A carriage in a motorised adjuster moves 17 mm either way from its middle. This part rides on the carriage's flat foot, works two limit switches and drives a slide potentiometer, all on a board that faces it. 200 a year, indoors of a housing, negligible load.

Datum: centre of the foot's face, y along the travel, z negative toward the board. The foot is 28 × 30 mm, with M3 threads at x ±5, y 11.5.

- Switch rollers: 4.8 mm diameter, 2.6 mm wide, at x 0, centres at z −10.9 and 18.9 mm either side of the middle. They must be free up to 14 mm of travel and fully pressed at 17.
- Potentiometer wiper: a blade 1.2 × 4 mm at x −8, tip at z −1.4. The board is fitted last and blind, so the blade may arrive 1.5 mm off across and 4 mm off along.

Nothing may reach below z −14.

Two small jobs with awkward shapes and almost no force suit one print in PA12; at 200 a year a mould would not be worthwhile.

A 3 mm base plate takes the two M3 screws. The lobe in the middle is 6 mm wide, so it covers the rollers with room to spare. It reaches 10.2 mm down with a 4 mm flat and 45° ramps. The ramp first touches a roller at about 14.3 mm of travel. At 17 mm the roller lies at the edge of the flat, pressed by about 1.6 mm.

The wiper runs in a fork with a slot of 1.6 × 4.3 mm. That leaves 0.3 mm of play along the travel, which is the error in the position reading when the carriage reverses. For blind fitting, the slot opens into a funnel of 4.4 × 12.4 mm, 4 mm deep. It catches a blade 1.6 mm off across and 4.2 mm off along.

The model, in CadQuery:

```python
"""Switch cam. Hangs from the carriage's foot: a lobe for both limit switches, and a fork whose funnel finds the wiper in its centre detent."""

import math
import cadquery as cq

CLEAR = {3: 3.4, 4: 4.5, 5: 5.5, 6: 6.6}
FOOT_L = 30
POT_AT = (-8, -77.5)
CAM_T, CAM_LOBE, CAM_FLAT, CAM_RAMP = 3, 10.2, 4, 45
CAM_SCREWS, CAM_FORK, WIPER_SLOT, FUNNEL = [(-5, 11.5), (5, 11.5)], (6, 14), (1.6, 4.3), (4.4, 12.4, 4)

ramp, fork = CAM_FLAT / 2 + (CAM_LOBE - 2 * CAM_T) / math.tan(math.radians(CAM_RAMP)), POT_AT[0]

plate = cq.Workplane("XY", origin=(fork, -CAM_FORK[1] / 2, -CAM_T)).box(
    -2 * fork, FOOT_L / 2 + CAM_FORK[1] / 2, CAM_T, centered=False
)

lobe = [(-ramp, 0), (-ramp, -2 * CAM_T), (-CAM_FLAT / 2, -CAM_LOBE), (CAM_FLAT / 2, -CAM_LOBE), (ramp, -2 * CAM_T), (ramp, 0)]
cam = plate.union(cq.Workplane("YZ").polyline(lobe).close().extrude(3, both=True))

at_fork = cq.Workplane("XY", origin=(fork, 0, 0))
cam = cam.union(at_fork.rect(*CAM_FORK).extrude(-3 * CAM_T))
cam = cam.cut(at_fork.rect(*WIPER_SLOT).extrude(-3 * CAM_T))

funnel = (
    cq.Workplane("XY", origin=(fork, 0, -3 * CAM_T))
    .rect(*FUNNEL[:2])
    .workplane(offset=FUNNEL[2])
    .rect(*WIPER_SLOT)
    .loft(ruled=True)
)
cam = cam.cut(funnel)

screws = cq.Workplane("XY").pushPoints(CAM_SCREWS).circle(CLEAR[3] / 2).extrude(-CAM_T)
result = cam.cut(screws)
```
